Two of the four rotors on a 42 g toy quadcopter turn anticlockwise, seen from above. This propeller lifts at those corners.

- Datum: the motor's front face, z up along the shaft.
- Shaft: plain, 0.8 mm in diameter, ending at z = 7 mm. The user pushes the propeller on and pulls it off by hand, without glue or tools.
- Below it: the fixed motor socket, 9.6 mm across, top at z = 1 mm; spokes that rise outward to z = 1.9 mm at the ring.
- Round it: a guard ring with a 45 mm bore, top edge at z = 5.1 mm.
- Thrust: 17 g at 29,500 rpm, for no more than 0.8 mN m. The motor can push 1.2 mN m into a jam.
- It hits furniture and fingers, so it should bend before it breaks.
- 400,000 a year, plus spares.

Polypropylene bends on impact and is light, and injection moulding gives the twisted blade in one shot, fed at the hub so that both blades fill alike.

A diameter of 40 mm leaves 2.5 mm to the ring. The blade angle falls from 40° at the hub to 17° at the tip, because the outer blade moves faster through the air. The chord reaches 7.5 mm at half radius, and the blade is about 0.8 mm thick. At full speed a blade of about 0.08 g, centred at 11 mm, pulls with 0.00008 x 0.011 x 3,089² = 8 N. Over some 3.7 mm² at the root that is under 3 MPa.

The hub starts 0.7 mm above the socket. Its bore is six-sided, 0.75 mm across flats on the 0.8 mm shaft: the flats grip and the corners take what they give. It is 5.3 mm deep, up to the shaft's end, with a flared mouth to start the shaft.

The model, in FreeCAD:

```python
"""Propeller CCW. Two cambered blades on a domed hub; the origin lies in the blades' plane, 5 mm above the motor's front face."""

import math
import FreeCAD as App
import Part
from FreeCAD import Vector

POD_TOP = 22.4
FLANGE_T = 1
SHAFT_OUT = 7
CAN_TOP = POD_TOP - FLANGE_T
BLADE_ROWS = [(0.9, 3.4, 40, 1), (3, 4.9, 35, 0.9), (6, 6.4, 29, 0.8), (10, 7.5, 24, 0.8), (14, 7.4, 20, 0.8),
              (17, 6.2, 18, 0.8), (19, 3.8, 17, 0.8), (20, 1.2, 17, 0.7)]
CAMBER, BLADE_FULLNESS, BLADE_Z = 0.035, 2.5, 26.4
HUB_D, HUB_NECK_D, HUB_BOTTOM, HUB_TOP, HUB_BAND, HUB_BORE = 3.8, 3, 23.1, 29.1, 2.9, 0.75


def sin(angle):
    return math.sin(math.radians(angle))


def cos(angle):
    return math.cos(math.radians(angle))


def spline(points, **options):
    curve = Part.BSplineCurve()
    curve.interpolate(Points=points, **options)
    return curve.toShape()


def blade_stations():
    """Radius, chord, angle and thickness at even steps along the blade's edge."""
    edge = spline([Vector(r, chord / 2, 0) for r, chord, _, _ in BLADE_ROWS])
    rest = spline([Vector(r, angle / 10, thick) for r, _, angle, thick in BLADE_ROWS])
    fine = rest.discretize(Number=401)
    for p in edge.discretize(Number=17):
        q = min(fine, key=lambda v: abs(v.x - p.x))
        yield p.x, 2 * p.y, 10 * q.y, q.z


def on_blade(r, angle, along, up):
    return Vector(r, along * cos(angle) - up * sin(angle), along * sin(angle) + up * cos(angle))


sections = []
for r, chord, angle, thick in blade_stations():
    full = lambda a: math.tanh(BLADE_FULLNESS * sin(a)) / math.tanh(BLADE_FULLNESS)
    points = [on_blade(r, angle, chord / 2 * cos(a), CAMBER * chord * sin(a) ** 2 + thick / 2 * full(a)) for a in range(-90, 270, 12)]
    sections.append(Part.Wire([spline(points, PeriodicFlag=True, Parameters=[float(k) for k in range(len(points) + 1)])]))
blade = Part.makeLoft(sections, True, False, False, 8)
bottom, top, seat = HUB_BOTTOM - BLADE_Z, HUB_TOP - BLADE_Z, CAN_TOP + SHAFT_OUT - BLADE_Z

dome_r = top - HUB_BAND / 2
dome_x = HUB_D / 2 - dome_r
outline = Part.makePolygon([
    Vector(dome_x, 0, top),
    Vector(0, 0, top),
    Vector(0, 0, bottom),
    Vector(HUB_NECK_D / 2, 0, bottom),
    Vector(HUB_D / 2, 0, -HUB_BAND / 2),
    Vector(HUB_D / 2, 0, HUB_BAND / 2),
])
dome = Part.Arc(
    Vector(HUB_D / 2, 0, HUB_BAND / 2),
    Vector(dome_x + dome_r * cos(45), 0, HUB_BAND / 2 + dome_r * sin(45)),
    Vector(dome_x, 0, top),
).toShape()
profile = Part.Face(Part.Wire(outline.Edges + [dome]))
hub = profile.revolve(Vector(0, 0, 0), Vector(0, 0, 1), 360)

propeller = hub.fuse([blade, blade.rotated(Vector(0, 0, 0), Vector(0, 0, 1), 180)]).removeSplitter()

# six flats grip the shaft, and the corners take what they give
corner_r = HUB_BORE / 2 / cos(30)
corners = [Vector(corner_r * cos(a), corner_r * sin(a), bottom) for a in range(0, 360, 60)]
bore = Part.Face(Part.makePolygon(corners + corners[:1])).extrude(Vector(0, 0, seat - bottom))
propeller = propeller.cut(bore)
propeller = propeller.cut(Part.makeCone(HUB_BORE / 2 + 0.3, HUB_BORE / 2, 0.4, Vector(0, 0, bottom)))

result = propeller.removeSplitter()
Part.show(result)
```
